Each drive wheel of an indoor robot hangs on an aluminium carrier that slides up and down two upright steel rods. This part is the bearing between carrier and rod.

Heights are from the carrier's top face, at mid travel:
- The carrier is 62 mm high, with a 14 mm hole right through it for each bearing.
- Rod: 9.94 mm, ground stainless steel.
- A coil spring, 22 mm outside and 18 mm inside, presses down round the rod with 22 to 53 N over the travel and needs a seat.
- A rubber stop on the rod has its lower face at 53 mm. Upward travel must end on it after 10 mm.
- The wheel's load, up to 130 N, acts 46 mm to the side of the rods and is shared by two bearings.
- No lubrication; dust from the floor.
- 120 a year.

The side load tries to tilt the carrier and jam it, so I want a long guide. The bush fills 60 mm of the carrier's hole and runs on 43 mm above it, inside the spring: 103 mm in all. With the wheel 46 mm out, it would jam only at a friction above 103 / (2 x 46) = 1.1, far more than acetal on steel has. Each end then takes about 65 x 46 / 103 = 29 N.

Acetal runs dry and is easy to turn. The lower part is 14.04 mm, a light press in the hole; once pressed in, the 10.1 mm bore leaves about 0.12 mm on the rod.

A 24 mm flange, 3 mm thick, seats the 22 mm spring, which also holds the bush down. The upper sleeve is 16 mm, so it clears the spring by 1 mm all round. Its top, at 43 mm, meets the rubber stop after 10 mm of travel.

CAD program (CadQuery, mm):

```python
"""Guide bush."""

import cadquery as cq

LEAD = 0.5  # lead-in chamfer
BUSH_D, BUSH_BORE, BUSH_L, BUSH_FLANGE, BUSH_FLANGE_T = 14, 10.1, 60, 24, 3  # the spring keeps the flange on its seat
BUSH_SLEEVE, BUSH_SLEEVE_L = 16, 40  # the bush runs on inside the spring: 103 of guide for a wheel that stands 46 outboard

BUSH_TOP = BUSH_FLANGE_T + BUSH_SLEEVE_L
BUSH_R = (BUSH_D + 0.04) / 2

bush = (
    cq.Workplane("XZ")
    .moveTo(BUSH_R - LEAD, -BUSH_L)
    .lineTo(BUSH_R, -BUSH_L + LEAD)
    .lineTo(BUSH_R, 0)
    .lineTo(BUSH_FLANGE / 2, 0)
    .lineTo(BUSH_FLANGE / 2, BUSH_FLANGE_T)
    .lineTo(BUSH_SLEEVE / 2, BUSH_FLANGE_T)
    .lineTo(BUSH_SLEEVE / 2, BUSH_TOP - LEAD)
    .lineTo(BUSH_SLEEVE / 2 - LEAD, BUSH_TOP)
    .lineTo(BUSH_BORE / 2, BUSH_TOP)
    .lineTo(BUSH_BORE / 2, -BUSH_L + LEAD)
    .lineTo(BUSH_BORE / 2 + LEAD, -BUSH_L)
    .close()
    .revolve(360, (0, 0), (0, 1))
)

result = bush
```
